The base carries a bench-top rotary evaporator's stand and keeps it from tipping. Datum: a point on the bench; x right, y to the rear, z up.

- Post: 52 × 28 mm, centred at (0, −15), standing at z = 29. Its M5 threads are at x = ±20.5, y = −23.5 and −6.5. The lift's sleeve also lands at z = 29.
- Gas spring: M6 rod end at (0, −12.5), pushing down with 60 N.
- Head: 70 N with full flasks, acting at y = −110. The condenser hangs at x = −108.
- Bath: stands free on the bench, 276 mm across, centred at (189, −110).
- Ballast: 8 mm steel plate of about 1.1 kg, x −102 to 100, y −46 to 48, its right front corner cut off from (42, −46) to (100, 22). Screws at (−75, 5) and (60, 20).
- Feet: rubber, 20 mm across, 10 mm high.
- No tipping on a 10° slope, fully raised and loaded.
- Splashed with solvents, wiped with ethanol.
- 2,000 a year.

The head's weight acts at y = −110, so a cross arm alone, ending at y = −52, would leave it hanging in front of the feet. A front arm therefore runs out to y = −268. The cross arm is 264 mm wide, which puts the condenser's axis inside its left edge at −132. It is still not over the feet: at y = −110 the line from the left foot at (−120, −38) to the front foot at (−19, −250) runs at x = −86, so the condenser hangs 22 mm outside it, and the weight of the rest has to hold it down. On the right the outline follows a 147 mm radius round the bath and leaves 9 mm of air.

The shape is an open shell with ribs and bosses, which suits die casting in A380. Walls are 3 mm and the deck 4 mm. The head bends the post's foot with 70 N × 95 mm = 6.7 N·m. About the post's front edge, 22.5 mm from the rear screws, that is some 150 N on each of those two.

The ribs are cut back to z = 18 where the ballast lies, so the plate ends flush with the lower edge. Screw holes are cored and widen downward, so the core draws out of them. Powder coat, 70 µm, covers the casting.

The part in build123d (millimetres):

```python
"""Base."""

from math import acos, cos, degrees, radians, sin, tan
from build123d import *

AXIS_Y = -110
FOOT_H = 10
BATH_X = 189
BASE_TOP, BASE_WALL, BASE_DECK = 29, 3, 4
ARM_W, ARM_FRONT, CROSS_W, CROSS_FRONT, CROSS_BACK = 84, -268, 264, -52, 54
BATH_BAY = BATH_X - ARM_W / 2  # the right arm curves round the bath
BASE_FEET = [(-19, -250), (19, -222), (-120, -38), (-112, 39), (112, 39)]
BASE_RIBS = [(-30, -266, 90, 318), (30, -266, 90, 318), (-130, 39, 0, 260), (-130, -38, 0, 160), (-40, -110, 0, 80), (-40, -180, 0, 80)]  # from, heading, length
BALLAST_T, BALLAST_SCREWS = 8, [(-75, 5), (60, 20)]
POST_PORTS = [(x, y) for x in (-20.5, 20.5) for y in (-23.5, -6.5)]
STRUT_Y = -12.5
FACING = Rot(90, 0, 0)
CUT = Mode.SUBTRACT


def spans(points):
    """A profile as lines (a, b) and arcs (a, middle, b), with its corners rounded."""
    out, last = [], None
    for k, p in enumerate(points):
        here = Vector(*p[:2])
        if len(p) == 3:
            a, b = ((Vector(*points[i % len(points)][:2]) - here).normalized() for i in (k - 1, k + 1))
            half = acos(a.dot(b)) / 2
            start, end = here + a * (p[2] / tan(half)), here + b * (p[2] / tan(half))
            out += [(last, start)] * (last is not None) + [(start, here + (a + b).normalized() * (p[2] / sin(half) - p[2]), end)]
            last = end
        else:
            out += [(last, Vector(*p[2:]), here) if len(p) == 4 else (last, here)] * (last is not None)
            last = here
    return [s for s in out if (s[0] - s[-1]).length > 1e-6]


def outline(points):
    runs = spans(points)
    runs += [(runs[-1][-1], runs[0][0])] * ((runs[-1][-1] - runs[0][0]).length > 1e-6)
    face = Face(Wire([Edge.make_line(*s) if len(s) == 2 else Edge.make_three_point_arc(*s) for s in runs]))
    return face if face.normal_at().Z > 0 else -face


def mirrored(half):
    """A whole outline from its right half."""
    return half + [(-p[0], *p[1:]) for p in half[::-1]]


def filled(profile):
    """A profile closed along the axis."""
    return [(0, profile[0][1])] * (profile[0][0] > 0) + profile + [(0, profile[-1][1])] * (profile[-1][0] > 0)


def turn(profile, mode=Mode.ADD, at=Location()):
    """Revolves a closed profile about z."""
    return add(at * Solid.revolve(FACING * outline(profile), 360, Axis.Z), mode=mode)


def pad(points, z0, z1, draft=0, mode=Mode.ADD, at=Location()):
    """Extrudes an outline from z0 to z1; it narrows on its way by the draft."""
    face = Pos(0, 0, z0) * outline(points)
    solid = Solid.extrude_taper(face if z1 > z0 else -face, (0, 0, z1 - z0), draft) if draft else Solid.extrude(face, (0, 0, z1 - z0))
    return add(at * solid, mode=mode)


def rounds(places, d, z0, z1, draft=0, mode=Mode.ADD, at=Location()):
    """Bosses or holes from z0 to z1, d across at z0."""
    with Locations(*[at * Pos(*p) for p in places]):
        turn(filled([(d / 2, z0), (d / 2 - abs(z1 - z0) * tan(radians(draft)), z1)]), mode)


def base_outline(inset=0):
    arm, cross, bay = ARM_W / 2 - inset, CROSS_W / 2 - inset, BATH_BAY + inset
    end = degrees(acos((cross - BATH_X) / bay))
    on_bay = lambda a: (BATH_X + bay * cos(radians(a)), AXIS_Y + bay * sin(radians(a)))
    r = 6 - inset
    return [(-arm, ARM_FRONT + inset, r), (arm, ARM_FRONT + inset, r), on_bay(180), (*on_bay(end), *on_bay(150)), (cross, CROSS_BACK - inset, r),
            (-cross, CROSS_BACK - inset, r), (-cross, CROSS_FRONT + inset, r), (-arm, CROSS_FRONT + inset, 20 + inset)]


def ballast_outline(grow=0):
    left, right, front, back = -102 - grow, 100 + grow, -46 - grow, 48 + grow
    return [(left, front, 3), (42 + grow / 2, front, 3), (right, 22 - grow / 2, 3), (right, back, 3), (left, back, 3)]


deck = BASE_TOP - BASE_DECK
with BuildPart() as base:
    pad(base_outline(), FOOT_H, BASE_TOP, 2)
    fillet(base.edges().group_by(Axis.Z)[-1], 2)
    rounds(POST_PORTS, 5.5, BASE_TOP, deck, -4, CUT)
    rounds([(0, STRUT_Y)], 6.4, BASE_TOP, deck, -4, CUT)
    with BuildPart(mode=CUT) as room:
        pad(base_outline(BASE_WALL), FOOT_H, deck, 2.5)
        fillet(room.edges().group_by(Axis.Z)[-1], 1.5)
    for x, y, angle, length in BASE_RIBS:
        section = mirrored([(1.1, FOOT_H + 2, 0.5), (1.7, deck - 0.8, 1.5), (3, deck + 0.5)])
        pad(section, 0, length, at=Pos(x, y) * Rot(0, 0, angle) * Location(Plane.YZ))
    with Locations(*BASE_FEET, *BALLAST_SCREWS):
        turn(filled([(5.2, FOOT_H), (5.8, deck - 0.8, 1.5), (7.1, deck + 0.5)]))
    pad(ballast_outline(1), FOOT_H, FOOT_H + BALLAST_T, 2, CUT)
    rounds(BASE_FEET, 3.9, FOOT_H, deck - 2, 1, CUT)
    rounds(BALLAST_SCREWS, 3.8, FOOT_H + BALLAST_T, deck + 2, 1, CUT)

result = base.part
```
